An upright M16 bolt clamps the ball of a rod end inside a hollow stainless beam. Fill the space above the ball, so that tightening the bolt doesn't pull the beam's plates together.

Measured up from the lower plate's inner face, the ball's flat faces are at 4.5 and 25.5 mm, and the upper plate's inner face is nominally at 64 mm. Welding shifts that last figure by some tenths. The ball's flats are 19.4 mm across. The rod end's body is 15 mm thick, centred on the ball and 42 mm across, and it tilts by 11°. The link pushes sideways with 5.4 kN. Wet and muddy; the piece has to slip in from the side. Quantity: 100 a year.

From the ball to the upper plate is 64 − 25.5 = 38.5 mm, so that is the nominal length. Because the welded beam varies, each piece is faced to suit its own gap. A blank of 38.5 mm would leave nothing to face off where welding has widened the gap: the piece would be some tenths short, and the bolt would pull the plates in by as much. So the blanks are 39.5 mm long, as the model draws them, and are faced at the plain end until they just slip in. Then the bolt clamps a solid stack and the plates stay straight.

It is a sleeve turned from 304, which needs no coating that facing would remove. The bore is 16.5 mm for the M16 bolt, and the outside 28 mm, for a broad seat under the plate.

The end at the ball has a 3 mm chamfer that narrows it to 22 mm, still wider than the ball's flat. At 11° of tilt a square 28 mm end would clear the rod end's body by only 0.1 mm. With the chamfer the gap is about 0.7 mm, so some dirt or extra tilt does no harm.

The ball bears on the sleeve only between the 16.5 mm bore and the edge of its 19.4 mm flat, on 82 mm². An M16 bolt of class 8.8 at its full torque pulls with some 80 kN, which would press there with nearly 1000 MPa and crush the 304. So the bolt is tightened to 65 N m only, on top of the torque that its nylon-insert lock nut needs just to turn. That gives about 20 kN and 250 MPa, and with a friction of 0.15 the ball's two faces still hold 6 kN against the link's 5.4 kN.

The model, in CadQuery:

```python
"""Ball spacer, as a blank. Faced to suit the welded beam, so that the bolt clamps solid, at 65 N m only.

Drawn upside down: z = 0 is the upper plate's nominal face, and z runs down to the ball.
The plain end stands past z = 0 by what there is to face off.
"""

import cadquery as cq

BEAM_Z = 378
BEAM_H = 72
BEAM_PLATE_T = 4
SKIN_H = BEAM_H - 2 * BEAM_PLATE_T
BALL_Z = 397
BALL_W = 21
BALL_HOLE = 16.5
BALL_SPACER_D = 28
SEAT_H = BALL_Z - BALL_W / 2 - BEAM_Z - BEAM_PLATE_T
SPACER_H = SKIN_H - BALL_W - SEAT_H
FACING = 1  # spare length at the plain end, since welding shifts the upper plate by some tenths

length = SPACER_H

collar = (
    cq.Workplane("XY", origin=(0, 0, -FACING))
    .circle(BALL_SPACER_D / 2)
    .extrude(FACING + length)
    .faces(">Z")
    .edges()
    .chamfer(3)
    .faces(">Z")
    .workplane(origin=(0, 0, length))
    .hole(BALL_HOLE)
)

result = collar
```
